The innermost shaft of a lapping machine has an M10 screw in each end. Between screw and shaft goes a washer, the same at both ends, that holds what sits on the shaft.

- Lower end: it bears on the inner ring of a ball bearing, bore 30 mm. The still part of the bearing starts 38 mm across. Around the washer is a fixed bore of 48 mm.
- Upper end: it bears on the hub of a drum, bore 28 mm, whose keyway reaches 17.3 mm from the axis. It lies in a recess 50 mm wide and 18 mm deep, with 2 mm corner radii.
- At both ends the shaft stops 1 mm short of the face.
- A pair of lock washers, 16.6 mm across and 2 mm thick, lies under the screw's 10 mm head.
- If a roller jams in the drum as the head rises, the pull is 1,610 N.
- 120 a year; greased below, oily slurry above.

An ordinary M10 washer is 20 mm across and would drop into either bore. This one has to bridge 30 mm below and cover a keyway above, yet stay off the bearing's still part. That leaves little choice for the outside: 37 mm. It laps the inner ring by 3.5 mm all round, reaches past the keyway, and keeps 0.5 mm from what stands still.

The shaft's end lies 1 mm back, so the washer touches only ring or hub and the screw really clamps them.

The washer is too weak for the screw's full torque. Across the 30 mm bore, 6 mm of mild steel with a yield point of 235 MPa gives way at about 20 kN; an M10 screw of grade 8.8 pulls about 25 kN at its usual 49 N m, and would dish the washer toward the shaft's end. Both screws are therefore tightened to 25 N m only. That clamps with about 12.5 kN, still over seven times the pull of a jammed roller. The program notes this limit beside the thickness. It belongs on the assembly drawing too, as a fitter would otherwise go to 49 N m by habit.

It is turned and parted off from mild steel bar, then blackened. The bore is 11 mm, and the edges have 0.5 mm chamfers. With a thickness of 6 mm, lock washers and screw head end level with the top of the drum.

The part in build123d (millimetres):

```python
"""Centre washer."""

from functools import cache
from math import dist
from build123d import *

EDGE = 0.5
CLEAR = {3: 3.4, 4: 4.5, 5: 5.5, 6: 6.6, 8: 9, 10: 11, 12: 13.5, 16: 17.5}
CENTRE_LAND = 37
END_WASHER_T = 6  # tighten both M10 screws to 25 N m only: their usual 49 would dish the washer


def outline(points, plane=Plane.XY):
    """A polygon; a third number rounds that corner."""
    with BuildSketch() as sketch:
        Polygon(*[p[:2] for p in points], align=None)
        for p in points:
            if len(p) > 2 and p[2]:
                fillet(sketch.vertices().sort_by_distance((p[0], p[1], 0))[0], p[2])
    return plane * sketch.sketch


def turned(profile, edge=EDGE, mode=Mode.ADD, leads=None):
    """Revolves (radius, height) points about Z, with the square outer corners chamfered; leads gives single points a chamfer of their own."""
    ring = [Vector(p[0], p[1]) for p in profile]
    hand = sum(a.cross(b).Z for a, b in zip(ring, ring[1:] + ring[:1]))
    points = []
    for k, p in enumerate(ring):
        come, go = p - ring[k - 1], ring[(k + 1) % len(ring)] - p
        room, lead = min(come.length, go.length), (leads or {}).get(profile[k])
        size = edge * (room > 2.5 * edge) if lead is None else room if room < 1.2 * lead else lead
        if size and p.X > 0 and len(profile[k]) == 2 and abs(come.dot(go)) < 1e-6 and come.cross(go).Z * hand > 0:
            points += [tuple(p - come.normalized() * size)[:2], tuple(p + go.normalized() * size)[:2]]
        else:
            points.append(profile[k])
    revolve(outline([p for k, p in enumerate(points) if dist(p[:2], points[k - 1][:2]) > 1e-6], Plane.XZ), Axis.Z, mode=mode)


def stepped(start, outside, bore=0, zero=0, edge=EDGE):
    """A turned body that rises from start in steps of (diameter, up to), outside and in its bore; zero is the height of its origin.
    Two more numbers on a step are the chamfers at its lower and upper end."""
    def side(steps):
        lows = [start] + [step[1] for step in steps]
        return [((d / 2, z - zero), lead) for (d, top, *leads), low in zip(steps, lows) for z, lead in zip((low, top), leads or (None, None))]
    points = side(outside) + side(bore if isinstance(bore, list) else [(bore, outside[-1][1])])[::-1]
    turned([p for p, lead in points], edge, leads=dict(points))


@cache
def make_ring(bore, outside, height, edge=0):
    """Washers, spacers, pins, seals, straight hoses and coil springs."""
    with BuildPart() as part:
        stepped(0, [(outside, height)], bore, edge=edge)
    return part.part


result = make_ring(CLEAR[10], CENTRE_LAND, END_WASHER_T, EDGE)
```
